A tilting camera cradle is driven at one end and needs a plain pivot at the other. This half of a split bracket gives that pivot and helps clamp the pan servo.

Measure from the pan axis, x rearward, z up. This half lies at -y; the halves meet about y = 0.
- Pivot: x = -27.8, z = 25.8, along y. The cradle's lug has a 5 mm hole and lies between y = -15.8 and -17.8.
- The tilt servo turns between the bracket's arms, its end at y = -12.5.
- Pan servo: case 22.8 x 12.2 mm, centred on x = -5.3. Ears 32.3 mm long, from z = 1.85 to 4.35, to be held without screws.
- Other half: 3.8 mm spigots reaching y = -1.4, at x = -20.1 and 9.5, z = 7.4, with pilot holes for 2 x 6.5 tapping screws.
- Load on the pivot: 10 N sideways when a parcel is dropped.
- Indoors, 10,000 a year.

A peg moulded on the arm saves a separate pivot pin. It is 4.7 mm across, 0.15 mm clear all round in the lug, and reaches y = -18, just past the lug. A 0.4 mm collar keeps the lug from rubbing on the arm. At the collar 10 N gives 10 x 1.4 / 9.8 = 1.4 MPa, far below what ABS bears. A core pin hollows the peg from inside so that it doesn't sink.

The arm is 2 mm thick, with its inner face at y = -13, 0.5 mm from the servo's end.

The mould pulls straight along y. The servo's ears sit in a chamber under the screw bosses, and the face stops 0.2 mm short of the middle so that the screws squeeze the case. Their heads bear at y = -3, deep in 4.1 mm wells. That lets a 6.5 mm screw reach 4.9 mm into the other half. Tapered sockets receive the spigots.

CAD program (FreeCAD, mm):

```python
"""Yoke peg half."""

import math
import FreeCAD as App
import Part
from FreeCAD import Vector

SERVO_L = 22.8
SERVO_W = 12.2
SERVO_R = 1
SERVO_NOSE = 6.1  # from the output to the nearer end
EAR_T = 2.5
SERVO_MID = SERVO_NOSE - SERVO_L / 2
TAP_CLEAR = 2.3
TAP_SINK = 4.1
DRAFT, FINE_DRAFT, SHUT_DRAFT = 1, 0.6, 3.2
ROOT_R = 0.5
LEAD_IN, FINE_LEAD_IN = 0.5, 0.3  # chamfers at the case's seat and the peg's tip; at the mouth of the ears' chamber
YOKE_L, YOKE_R = 36.2, 2
YOKE_FRONT, YOKE_REAR = SERVO_MID - YOKE_L / 2, SERVO_MID + YOKE_L / 2
BAND_Y, BAND_H, BAND_FLOOR = 9.1, 10.8, 1.7
BAND_WALL, BAND_END_WALL = 1.8, 1.5
STEP_Z, WING_W, ARM_FOOT = 7.6, 4.3, 11.1
ARM_T = 2
PEG_ARM_Y = 15
REACH, RISE, TIP_R = 27.8, 25.8, 5.1  # the tilt axis, and the arm's round end
BACK_Z, KNEE_X, KNEE_Z = 9.9, -11.6, 28.7
WINDOW_X, WINDOW_Z, WINDOW_R = (-17.2, -12.6, -1), (12.4, 20.9), 1
GUSSET_PITCH, GUSSET_T, GUSSET_Z = 14.5, 1.3, 4.8
CLAMP_PITCH, CLAMP_BOSS_R = 29.6, 2.9
CLAMP_SEAT = 3
SPIGOT_D = 3.8
SPIGOT_H = 1.6
PEG_D, PEG_L, PEG_COLLAR_D, PEG_COLLAR_H = 4.7, 3, 7.2, 0.4
PEG_CORE_D, PEG_CORE = 2, 3.4
SEAM, EAR_PLAY, CASE_PLAY = 0.2, 0.3, 0.4  # each half stops SEAM short of the middle, so that the screws squeeze the servo's flanks
EAR_TOP = BAND_FLOOR + EAR_T + EAR_PLAY  # of the pan servo's ears
CLAMP_Z = EAR_TOP + CLAMP_BOSS_R
CLAMP_X = [SERVO_MID + side * CLAMP_PITCH / 2 for side in (-1, 1)]
OUTWARD = Vector(0, -1, 0)


def tan(angle):
    return math.tan(math.radians(angle))


def across(y, shape):
    """Stands a shape drawn in XY on a plane across y, with the piece's own x and z; its height goes toward -y."""
    return shape.rotated(Vector(0, 0, 0), Vector(1, 0, 0), 90).translated(Vector(0, y, 0))


def tangent_point(centre, radius, point, hand):
    """Where a line from the point touches the circle."""
    dx, dy = point[0] - centre[0], point[1] - centre[1]
    angle = math.atan2(dy, dx) + hand * math.acos(radius / math.hypot(dx, dy))
    return centre[0] + radius * math.cos(angle), centre[1] + radius * math.sin(angle)


def outline(points, inset=0, height=0):
    """A closed wire, whichever way round it is given; a third number rounds that corner. The inset moves every side inward."""
    area = sum(a[0] * b[1] - a[1] * b[0] for a, b in zip(points, points[1:] + points[:1]))
    if area < 0:
        points = points[::-1]
    corners = [Vector(p[0], p[1], height) for p in points]
    bends = []
    for i, p in enumerate(points):
        corner = corners[i]
        a = (corner - corners[i - 1]).normalize()
        b = (corners[(i + 1) % len(corners)] - corner).normalize()
        turn = a.cross(b).z
        corner = corner + (b - a) * (inset / turn)
        if len(p) == 3:
            radius = p[2] - math.copysign(inset, turn)
            half_angle = a.getAngle(b) / 2
            reach = radius * math.tan(half_angle)
            middle = corner + (b - a).normalize() * (radius / math.cos(half_angle) - radius)
            bends.append((corner - a * reach, middle, corner + b * reach))
        else:
            bends.append((corner, None, corner))
    edges = []
    last = bends[-1][2]
    for start, middle, end in bends:
        if (start - last).Length > 1e-6:
            edges.append(Part.LineSegment(last, start).toShape())
        else:
            start = last
        if middle is not None:
            edges.append(Part.Arc(start, middle, end).toShape())
        last = end
    return Part.Wire(edges)


def prism(points, height, taper=0):
    """The outline raised from XY, narrowing by the taper."""
    if taper:
        return Part.makeLoft([outline(points), outline(points, height * tan(taper), height)], True, True)
    return Part.Face(outline(points)).extrude(Vector(0, 0, height))


def rectangle(x1, y1, x2, y2):
    return [(x1, y1), (x2, y1), (x2, y2), (x1, y2)]


def yoke_inner_line(arm_y):
    """(y, z) from the seam across the band's top and up the wing to the arm's inner face."""
    bend = arm_y - 2 * ARM_T
    return [(-SEAM, BAND_H + SEAM * tan(SHUT_DRAFT)), (-bend, BAND_H + bend * tan(SHUT_DRAFT), 2 * ROOT_R), (ARM_T - arm_y, WINDOW_Z[0] - 0.2)]


def yoke_room():
    """The pan servo's seat in the half at -y: a window for the case, and a chamber that takes the ears between floor and screw bosses; both flare at the seam."""
    front, rear, roof = YOKE_FRONT + BAND_END_WALL, YOKE_REAR - BAND_END_WALL, BAND_H - BAND_END_WALL
    boss_front, boss_rear = CLAMP_X[0] + CLAMP_BOSS_R, CLAMP_X[1] - CLAMP_BOSS_R
    deep, mouth = SERVO_W / 2, (SERVO_L + CASE_PLAY) / 2
    side = [(mouth + LEAD_IN, 0), (mouth + LEAD_IN, -SEAM), (mouth, -SEAM - LEAD_IN), (mouth - deep * tan(FINE_DRAFT), -deep, SERVO_R / 2)]
    window = prism([(SERVO_MID + x, *rest) for x, *rest in side] + [(SERVO_MID - x, *rest) for x, *rest in side[::-1]], 2 * BAND_H)
    chamber = prism([(front, BAND_FLOOR), (rear, BAND_FLOOR), (rear, EAR_TOP), (boss_rear, EAR_TOP, CLAMP_BOSS_R), (boss_rear, roof),
                     (boss_front, roof), (boss_front, EAR_TOP, CLAMP_BOSS_R), (front, EAR_TOP)], BAND_Y - BAND_WALL, FINE_DRAFT)
    flare = prism(rectangle(front - FINE_LEAD_IN, BAND_FLOOR - FINE_LEAD_IN, rear + FINE_LEAD_IN, EAR_TOP + FINE_LEAD_IN), 2 * FINE_LEAD_IN, 45)
    return window.fuse([across(0, chamber), across(-SEAM, flare)]).removeSplitter()


def yoke_half(arm_y):
    """What both halves share, built toward -y: half of the band round the pan servo, the wing, and the windowed arm."""
    tip, knee = (-REACH, RISE), (KNEE_X, KNEE_Z)
    step_y, top = arm_y - WING_W, RISE + 2 * TIP_R
    # the arm's round end is drawn as two rounded corners that meet at its foremost point
    touch = tangent_point(tip, TIP_R, knee, 1)
    tip_x = -REACH - TIP_R
    tip_top = touch[1] + (tip_x - touch[0]) * (knee[1] - touch[1]) / (knee[0] - touch[0])
    half = across(0, prism([(YOKE_FRONT, -1), (YOKE_REAR, -1), (YOKE_REAR, BACK_Z), (*knee, YOKE_R), (tip_x, tip_top, TIP_R),
                            (tip_x, RISE - TIP_R, TIP_R), (YOKE_FRONT, RISE - TIP_R, 1.5)], arm_y, DRAFT))
    # section: band, step, slanted wing, arm
    section = prism([(-SEAM, SEAM * tan(SHUT_DRAFT)), (-BAND_Y, BAND_Y * tan(SHUT_DRAFT)), (-BAND_Y, STEP_Z, ROOT_R), (-step_y, STEP_Z + (step_y - BAND_Y) * tan(SHUT_DRAFT)),
                     (-arm_y, ARM_FOOT), (-arm_y, top), (ARM_T - arm_y, top), *yoke_inner_line(arm_y)[::-1]], 4 * YOKE_L)
    section = section.rotated(Vector(0, 0, 0), Vector(1, 1, 1), 120).translated(Vector(-2 * YOKE_L, 0, 0))
    half = half.common(section).removeSplitter()
    underside_ends = [e for e in half.Edges if e.CenterOfMass.z < 1 and e.BoundBox.YLength > BAND_Y / 2]
    half = half.makeFillet(YOKE_R, underside_ends)
    half = half.cut(yoke_room())
    window = prism([(WINDOW_X[0], WINDOW_Z[0], WINDOW_R), (WINDOW_X[2], WINDOW_Z[0], WINDOW_R), (WINDOW_X[1], WINDOW_Z[1], WINDOW_R), (WINDOW_X[0], WINDOW_Z[1], WINDOW_R)], ARM_T)
    half = half.cut(across(ARM_T - arm_y, window))
    # gussets under the step
    gussets = []
    for x in (SERVO_MID - GUSSET_PITCH / 2, SERVO_MID + GUSSET_PITCH / 2):
        ends = []
        for y, low, t in ((BAND_Y, GUSSET_Z, GUSSET_T), (step_y + 0.7, STEP_Z + 0.9, GUSSET_T - 0.2)):
            ends.append(outline(rectangle(x - t / 2, low, x + t / 2, STEP_Z + 1.5), height=y))
        gussets.append(across(0, Part.makeLoft(ends, True, True)))
    return half.fuse(gussets).removeSplitter()


half = yoke_half(PEG_ARM_Y)
# peg for the cradle's lug, on a collar that keeps the lug off the arm
foot = Vector(-REACH, -PEG_ARM_Y, RISE)
collar = Part.makeCone(PEG_COLLAR_D / 2, PEG_COLLAR_D / 2 - 0.2, PEG_COLLAR_H, foot, OUTWARD)
peg = Part.makeCylinder(PEG_D / 2, PEG_L, foot, OUTWARD)
peg = peg.makeChamfer(LEAD_IN, [e for e in peg.Edges if e.CenterOfMass.y < -PEG_ARM_Y - PEG_L + 0.01])
half = half.fuse([collar, peg]).removeSplitter()
half = half.cut(Part.makeCone(PEG_CORE_D / 2 + 0.1, PEG_CORE_D / 2, PEG_CORE, Vector(-REACH, ARM_T - PEG_ARM_Y, RISE), OUTWARD))
# sunk clamp screws, and seats for the other half's spigots
for x in CLAMP_X:
    seat = Vector(x, 0, CLAMP_Z)
    half = half.cut(Part.makeCone(SPIGOT_D / 2 + 0.1, SPIGOT_D / 2, SPIGOT_H + 0.3, seat, OUTWARD))
    half = half.cut(Part.makeCylinder(TAP_CLEAR / 2, CLAMP_SEAT, seat, OUTWARD))
    half = half.cut(Part.makeCone(TAP_SINK / 2, TAP_SINK / 2 + PEG_ARM_Y * tan(FINE_DRAFT), PEG_ARM_Y, Vector(x, -CLAMP_SEAT, CLAMP_Z), OUTWARD))

result = half.removeSplitter()
Part.show(result)
```
